Design the body that turns on the robot's first axis and carries its shoulder. Datum: that axis, z from the floor, front toward −x.

Its foot stands on the turntable at z 355: fifteen M12 on Ø410 at 20° pitch (none at 0 and ±20° from +x), Ø12 dowels at y ±236. Inside, a Ø368 dome rises to z 400, and a 180 mm square motor stands at x 142 up to z 650, on a pad 186 long and 188 wide that rises to z 408; it lifts out upward.

The shoulder axis crosses at x −130, z 850. Reducer face y −212: Ø280 pilot, sixteen M12 on Ø304. Motor face y −112: Ø180 pilot, four M12 on Ø215. Above z 500 the arm sweeps beyond y −269, its Ø332 hub −254.

A stop pin needs a Ø60 bore, 48 deep, at x −290, and an M10 grub screw from the side into its groove at z 381. Stop-lug seat: x −130, z 660, y −265, with two M10 at x −151 and −109, z 659, and two Ø12 dowels at x −169 and −91, z 662. Two cable clamps take two M6 each, 96 apart: one level at x 20, y −116, z 665, facing +y; one upright at x 6, y −14, z 810, facing +x.

Shoulder peak 12.3 kN m; lug blow 90 kN. 300 yearly.

The shoulder drive hangs beside the axis, so the turret is a hollow upright cheek that grows out of a round shell about the motor. Ductile iron cast in sand on cores gives that shape in one piece, and 300 a year carries the patterns.

The cheek is 149 mm thick with 11 mm walls. Round the shoulder it stays solid for 38 mm behind the reducer's face, to take the drive's threads. The reducer's face is sunk 53 mm into the cheek, which brings the arm close. Its sixteen M12, at about 70 kN and a friction of 0.12, hold 16 × 70 × 0.12 × 0.152 = 20 kN m, against 12.3.

The shell has a 255 mm radius and is open on top for the motor. Its rim falls away from the cheek, where the load is. A solid lug at the front holds the stop pin. Walls have 1.2° of draft; the reducer's and motor's seats and the foot have 3 mm of stock for milling.

CAD program (CadQuery, mm):

```python
"""Turret."""

import math
import cadquery as cq

SHOULDER_OUT, SHOULDER_HEIGHT = 130, 850
DRAFT = 1.2
STOCK = 3
LEAD_IN = 0.8
CAST_EDGE = 3
PITCH = {3: 0.5, 4: 0.7, 5: 0.8, 6: 1, 8: 1.25, 10: 1.5, 12: 1.75, 16: 2, 20: 2.5}
TAP_DRILL = {3: 2.5, 4: 3.3, 5: 4.2, 6: 5, 8: 6.8, 10: 8.5, 12: 10.2, 16: 14, 20: 17.5}
PLUG = 10
PLUG_PITCH = 1
CORD, RING_GROOVE = 2, (3, 1.5)  # O-rings on flat faces: the groove's width and depth
LARGE_PIN = (12, 24)
# bolts: thread, pitch circle, count, start angle
LARGE_FRAME, LARGE_PILOT, LARGE_BOLTS = 192, 180, (12, 215, 4, 45)
MOTOR_THREAD = (20, 23.5)
MOTOR_RING = 184
R1_CASE_BOLTS = (12, 410, 18, 0)
R2_OD, R2_PILOT, R2_CASE_BOLTS = 325, 280, (12, 304, 16, 11.25)
PILOT_DEPTH = 20
CLAMP_RIB = 120
RIB_THICK = 14
STOP_PIN_OUT = 290
STOP_SPIGOT_D = 60
STOP_PIN_SPIGOT = 48
STOP_PIN_GROOVE, STOP_PIN_SCREW = (54, 11, 26), (10, 25)  # the groove's diameter, width and height
LUG_DOWEL, DOWEL_GRIP = (12, 30), 0.03  # the stop lug's dowels, hardened; they are open at one end, so the casting is reamed under size to grip them
TABLE_TOP = 355
MOTOR_BOSS = (26, 30)
TABLE_DOWELS, DOWEL_D, DOWEL_DEPTH = [(0, -236), (0, 236)], 12, 15
CHEEK_FACE, CHEEK_BACK, CHEEK_R, CHEEK_EDGE, TURRET_WALL = -265, -116, 204, 6, 11
CHEEK_FRONT = [(-262, 600), (-243, 420)]
CHEEK_REAR = [(129, 345), (190, 484), (196, 525), (192, 566), (150, 725)]
CHEEK_FACET = [(-240, -265, 505), (-150, -265, 355), (-240, -186, 355)]
SHELL_R, SHELL_RING_R, SHELL_RING_TOP, SHELL_GAP = 255, 190, 385, 100
SHELL_ROWS = [(340, -243, -257), (430, -243, -257), (520, -249, -259), (610, -264, -267), (700, -289, -281), (790, -322, -302)]  # height; front at the cheek and in the middle
SHELL_SIDE = [(-360, 345), (270, 345), (270, 388), (-215, 785), (-360, 785)]
SHELL_RIM = [(CHEEK_BACK, 784), (-86, 772), (-46, 722), (50, 622), (146, 572), (260, 520)]
SHELL_BEAD, REST_PAD = ((-230, -100, 500), 24), (150, 150)  # the pad, for the rating plate
FRONT_LUG, FRONT_LUG_TOP, FRONT_LUG_RISE = [(-348, 18), (-348, -18), (-222, -134), (-222, 134)], 402, 10
J2_SEAT_Y, J2_RECESS_D, J2_ROOM_Y, J2_MOTOR_Y = -212, 356, -132, -112
J2_BARREL_D, J2_BOLT_RING = 300, 38
TURRET_WINDOW, TURRET_WINDOW_D, TURRET_WINDOW_DEPTH = (-74, 548), 104, 50
TURRET_BOSS, TURRET_BOSS_SIZE = (-76, 471), (72, 40, 6)
LUG_AT, LUG_SCREWS, LUG_DOWELS = (-130, 660), [(-21, -1), (21, -1)], [(-39, 2), (39, 2)]
LUG_THICK = 15
LUG_HALF = 51
J2_PLUGS = [(0, 120), (0, -120)]
CLAMP_AT = (20, 665)
CLAMP_WIDTH = 24
CLAMP_SCREWS = [(-48, 0), (48, 0)]
CONDUIT_CLAMP_AT = (6, -14, 810)  # on a rib behind the cheek


def down(z, x=0, y=0):
    return cq.Plane((x, y, z), (1, 0, 0), (0, 0, -1))


def near(y, x=0, z=0):
    return cq.Plane((x, y, z), (1, 0, 0), (0, -1, 0))


def far(y, x=0, z=0):
    return cq.Plane((x, y, z), (1, 0, 0), (0, 1, 0))


def polar(r, angle, centre=(0, 0)):
    return centre[0] + r * math.cos(math.radians(angle)), centre[1] + r * math.sin(math.radians(angle))


def ring(bolts):
    _, pcd, count, start = bolts
    return [polar(pcd / 2, start + 360 * k / count) for k in range(count)]


def rounded(width, height, radius):
    return cq.Sketch().rect(width, height).vertices().fillet(radius)


def turned(plane, profile, points=((0, 0),)):
    """A profile of (radius, height) revolved about the plane's normal, at each of the points."""
    tool = cq.Workplane("XZ").polyline(profile).close().revolve(360, (0, 0, 0), (0, 1, 0)).val()
    return cq.Workplane(plane).pushPoints(list(points)).eachpoint(lambda at: tool.moved(at), True)


def rod(plane, d, start, end):
    return cq.Workplane(plane).workplane(offset=start).circle(d / 2).extrude(end - start)


def slab(x0, x1, y0, y1, z0, z1):
    return cq.Workplane("XY", origin=(x0, y0, z0)).box(x1 - x0, y1 - y0, z1 - z0, centered=False)


def bore(plane, d, depth, lead):
    """A flat-bottomed hole with a chamfered mouth."""
    return turned(plane, [(0, -depth), (d / 2, -depth), (d / 2, -lead), (d / 2 + lead, 0), (0, 0)])


def drilled(plane, d, depth, points):
    return turned(plane, [(0, -depth - 0.3 * d), (d / 2, -depth), (d / 2, 0), (0, 0)], points)


def tapped(plane, m, depth, points, drill=None, fine=None):
    """Threads to their depth; the tap drill goes three pitches further, unless its depth is given."""
    r, drill = (m - fine if fine else TAP_DRILL[m]) / 2, drill or depth + 3 * (fine or PITCH[m])
    return turned(plane, [(0, -drill - 0.6 * r), (r, -drill), (r, -depth), (m / 2, -depth), (m / 2, 0), (0, 0)], points)


def ring_groove(plane, inside):
    """For an O-ring of that bore, which the mating face squeezes by a quarter."""
    r, (width, depth) = (inside + CORD) / 2, RING_GROOVE
    return turned(plane, [(r - width / 2, 0), (r + width / 2, 0), (r + width / 2, -depth), (r - width / 2, -depth)])


TURRET_BOLTS = [p for p in ring(R1_CASE_BOLTS) if p[0] < 0 or abs(p[1]) > SHELL_GAP]
SHOULDER = (-SHOULDER_OUT, SHOULDER_HEIGHT)
J2_SEAT, J2_MOTOR_SEAT, LUG_SEAT = near(J2_SEAT_Y, *SHOULDER), far(J2_MOTOR_Y, *SHOULDER), near(CHEEK_FACE, *LUG_AT)
CLAMP_SEAT, CONDUIT_CLAMP_SEAT = far(CHEEK_BACK, *CLAMP_AT), cq.Plane(CONDUIT_CLAMP_AT, (0, 0, 1), (1, 0, 0))


def cheek_outline(y=0):
    rear, front, foot = polar(CHEEK_R, 20, SHOULDER), polar(CHEEK_R, 202, SHOULDER), (CHEEK_FRONT[1][0], CHEEK_REAR[0][1])
    return (
        cq.Workplane("XZ", origin=(0, y, 0))
        .moveTo(*rear)
        .threePointArc(polar(CHEEK_R, 90, SHOULDER), front)
        .threePointArc(*CHEEK_FRONT)
        .lineTo(*foot)
        .lineTo(*CHEEK_REAR[0])
        .lineTo(*CHEEK_REAR[1])
        .threePointArc(*CHEEK_REAR[2:4])
        .threePointArc(CHEEK_REAR[4], rear)
        .close()
    )


def cheek_prism():
    """The cheek with its draft, drawn out to the parting at y = 0."""
    lean = -CHEEK_FACE * math.tan(math.radians(DRAFT))
    parting = cheek_outline().val()
    face = cheek_outline(CHEEK_FACE).offset2D(-lean, "intersection").val()
    return (
        cq.Workplane(obj=cq.Solid.makeLoft([parting, face]))
        .faces("<Y")
        .edges()
        .filter(lambda e: e.Center().z > TABLE_TOP)
        .fillet(CHEEK_EDGE)
    )


def shell_body(inset=0):
    """The drum round the J1 motor; its front sweeps up into the cheek."""
    r = SHELL_R - inset
    rows = []
    for z, front, middle in SHELL_ROWS:
        row = (
            cq.Workplane("XY", origin=(0, 0, z))
            .moveTo(front + 14 + inset, -185)
            .spline(
                [(front + inset, CHEEK_BACK), (middle + inset, 0), polar(r, 120)],
                tangents=[(-0.2, 1), polar(1, 30)],
                includeCurrent=True,
            )
            .threePointArc((r, 0), polar(r, -60))
            .close()
        )
        rows.append(row.val())
    return cq.Workplane(obj=cq.Solid.makeLoft(rows))


def facet_plane():
    a, b, c = [cq.Vector(*p) for p in CHEEK_FACET]
    return cq.Plane(a, b - a, (c - a).cross(b - a))


def turret_skin():
    skin = cheek_prism().intersect(slab(-400, 400, -300, CHEEK_BACK, 300, 1100))
    skin = skin.cut(cq.Workplane(facet_plane()).rect(400, 400).extrude(80))

    side = cq.Workplane("XZ").polyline(SHELL_SIDE).close().extrude(270, taper=DRAFT).mirror("XZ", union=True)
    skin = skin.union(side.intersect(shell_body()))
    pad = cq.Workplane(far(SHELL_R - 20, 0, TABLE_TOP + REST_PAD[1] / 2)).placeSketch(rounded(*REST_PAD, 10)).extrude(22, taper=3)
    skin = skin.union(side.intersect(pad))

    fall = 140 * math.tan(math.radians(DRAFT))
    drawn = (
        cq.Workplane("YZ", origin=(-400, 0, 0))
        .polyline([
            (-140, TABLE_TOP - STOCK), (0, TABLE_TOP - STOCK - fall), (140, TABLE_TOP - STOCK),
            (140, FRONT_LUG_TOP - fall / 2), (0, FRONT_LUG_TOP + fall / 2), (-140, FRONT_LUG_TOP - fall / 2),
        ])
        .close()
        .extrude(200)
    )
    lug = cq.Sketch().polygon([*FRONT_LUG, FRONT_LUG[0]]).vertices().fillet(5)
    skin = skin.union(cq.Workplane("XY", origin=(0, 0, TABLE_TOP - 9)).placeSketch(lug).extrude(70).intersect(drawn))
    rise = cq.Workplane("XY", origin=(0, 0, FRONT_LUG_TOP - 2)).placeSketch(lug).extrude(FRONT_LUG_RISE + 2, taper=62)
    skin = skin.union(rise.intersect(slab(-400, -240, -140, 140, 300, 500)))

    bead = slab(-60, 40, 90, 290, 42, 49).rotate((0, 0, 0), (1, 0, 0), -SHELL_BEAD[1]).translate(SHELL_BEAD[0])
    skin = skin.union(shell_body(-2.5).intersect(bead))
    boss = (
        cq.Workplane(near(CHEEK_FACE, *TURRET_BOSS))
        .slot2D(*TURRET_BOSS_SIZE[:2])
        .extrude(TURRET_BOSS_SIZE[2], taper=20)
        .faces("<Y")
        .edges()
        .fillet(CAST_EDGE)
    )
    return skin.union(boss)


def turret_casting():
    wall = TURRET_WALL
    casting = turret_skin().cut(slab(-280, 400, -300, 300, 300, TABLE_TOP - STOCK))
    above_rim = (
        cq.Workplane("YZ", origin=(-350, 0, 0))
        .spline(SHELL_RIM)
        .lineTo(SHELL_RIM[-1][0], 800)
        .lineTo(CHEEK_BACK, 800)
        .close()
        .extrude(650)
    )
    casting = casting.cut(above_rim)

    room = (
        cheek_outline(CHEEK_BACK - wall)
        .offset2D(-wall - 5, "intersection")
        .extrude(CHEEK_BACK - CHEEK_FACE - 2 * wall)
        .cut(rod(J2_SEAT, J2_BARREL_D, -200, 200))
        .cut(rod(J2_SEAT, 2 * CHEEK_R - 20, -J2_BOLT_RING, 200))
        .cut(cq.Workplane(LUG_SEAT).slot2D(2 * LUG_HALF + 6, 30).extrude(-30))
        .cut(slab(-400, 400, -300, 0, 300, SHELL_RING_TOP))
        .cut(slab(-400, 400, -300, J2_SEAT_Y + J2_BOLT_RING, SHOULDER_HEIGHT - 90, 1100))
        .cut(cq.Workplane(facet_plane()).workplane(offset=-wall).rect(600, 600).extrude(80 + wall))
        .cut(rod(near(CHEEK_FACE, *TURRET_WINDOW), TURRET_WINDOW_D + 2 * wall, -TURRET_WINDOW_DEPTH, 0))
    )
    casting = (
        casting.cut(room)
        .cut(shell_body(wall).intersect(slab(-350, 300, CHEEK_BACK, 300, SHELL_RING_TOP, 900)))
        .cut(slab(-190, 120, CHEEK_BACK - 2 * wall, CHEEK_BACK + 1, SHELL_RING_TOP, 620))
        .cut(rod(cq.Plane.named("XY"), 2 * SHELL_RING_R, 300, SHELL_RING_TOP + 20))
        .cut(slab(0, 300, -SHELL_GAP, SHELL_GAP, 300, 500))
    )

    motor_pad = (
        cq.Workplane(far(CHEEK_BACK - 1, *SHOULDER))
        .placeSketch(rounded(LARGE_FRAME + 4, LARGE_FRAME + 4, 14))
        .extrude(J2_MOTOR_Y + STOCK - CHEEK_BACK + 1)
    )
    x, y, z = CONDUIT_CLAMP_AT
    rib = (
        cq.Workplane(far(CHEEK_BACK - 1, x - RIB_THICK / 2, z))
        .placeSketch(rounded(RIB_THICK, CLAMP_RIB, 3))
        .extrude(y + CLAMP_WIDTH / 2 - CHEEK_BACK + 1)
    )
    casting = casting.union(motor_pad).union(rib)

    seat, pilot, floor = STOCK, R2_PILOT / 2 - STOCK, J2_SEAT_Y - J2_ROOM_Y
    casting = casting.cut(turned(J2_SEAT, [
        (0, 60), (J2_RECESS_D / 2 + 9, 60), (J2_RECESS_D / 2 + 2, 50), (J2_RECESS_D / 2, seat), (pilot, seat), (pilot - 2, floor + 6), (pilot - 8, floor),
        (LARGE_PILOT / 2 - STOCK, floor), (LARGE_PILOT / 2 - STOCK, -120), (0, -120),
    ]))
    motor_bosses = (
        cq.Workplane(J2_MOTOR_SEAT)
        .workplane(offset=-MOTOR_BOSS[1])
        .pushPoints(ring(LARGE_BOLTS))
        .circle(MOTOR_BOSS[0] / 2)
        .extrude(MOTOR_BOSS[1] - 10)
    )
    casting = casting.union(motor_bosses)
    return casting.cut(bore(near(CHEEK_FACE, *TURRET_WINDOW), TURRET_WINDOW_D, TURRET_WINDOW_DEPTH + 5, lead=4))


STOP_PIN_SEAT = down(TABLE_TOP, -STOP_PIN_OUT)
J2_CASE_PIN = polar(R2_CASE_BOLTS[1] / 2, R2_CASE_BOLTS[3] + 180 / R2_CASE_BOLTS[2])  # midway between the first two screws
LUG_SIDE = 90 + math.degrees(math.atan2(FRONT_LUG[3][1] - FRONT_LUG[0][1], FRONT_LUG[3][0] - FRONT_LUG[0][0]))  # the way that the front lug's far side looks
STOP_SCREW_SEAT = cq.Plane(
    (*polar(STOP_PIN_GROOVE[0] / 2 + STOP_PIN_SCREW[1] + 2, LUG_SIDE, (-STOP_PIN_OUT, 0)), TABLE_TOP + STOP_PIN_GROOVE[2]),
    (0, 0, 1),
    (*polar(1, LUG_SIDE), 0),
)
TURRET_HOLES = [
    drilled(down(TABLE_TOP), DOWEL_D, DOWEL_DEPTH + 3, TABLE_DOWELS),
    drilled(J2_SEAT, LARGE_PIN[0], LARGE_PIN[1] / 2 + 1, [J2_CASE_PIN]),
    drilled(LUG_SEAT, LUG_DOWEL[0] - DOWEL_GRIP, LUG_DOWEL[1] - LUG_THICK + 1, LUG_DOWELS),
]
TURRET_TAPS = [
    tapped(J2_SEAT, R2_CASE_BOLTS[0], 25, ring(R2_CASE_BOLTS)),
    tapped(J2_MOTOR_SEAT, LARGE_BOLTS[0], MOTOR_THREAD[0], ring(LARGE_BOLTS), MOTOR_THREAD[1]),
    tapped(far(CHEEK_BACK, *SHOULDER), PLUG, 20, J2_PLUGS, fine=PLUG_PITCH),
    tapped(LUG_SEAT, 10, 18, LUG_SCREWS),
    tapped(CLAMP_SEAT, 6, TURRET_WALL + 3, CLAMP_SCREWS),
    tapped(CONDUIT_CLAMP_SEAT, 6, RIB_THICK + 2, CLAMP_SCREWS),
    tapped(down(TABLE_TOP), 12, 24, TURRET_BOLTS, 33),
    tapped(STOP_SCREW_SEAT, STOP_PIN_SCREW[0], STOP_PIN_SCREW[1] + 5, [(0, 0)]),
]

turret = (
    turret_casting()
    .cut(slab(-400, 400, -300, 300, 300, TABLE_TOP))
    .cut(cq.Workplane(J2_MOTOR_SEAT).placeSketch(rounded(LARGE_FRAME + 6, LARGE_FRAME + 6, 14)).extrude(STOCK))
    .cut(rod(J2_SEAT, R2_OD + 5, 0, STOCK))
    .cut(bore(J2_SEAT, R2_PILOT, PILOT_DEPTH + 1, lead=LEAD_IN))
    .cut(bore(J2_MOTOR_SEAT, LARGE_PILOT, J2_MOTOR_Y - J2_ROOM_Y, lead=0.5))
    .cut(ring_groove(J2_MOTOR_SEAT, MOTOR_RING))
    .cut(bore(STOP_PIN_SEAT, STOP_SPIGOT_D, STOP_PIN_SPIGOT, lead=LEAD_IN))
)
for holes in TURRET_HOLES + TURRET_TAPS:
    turret = turret.cut(holes)

result = turret
```
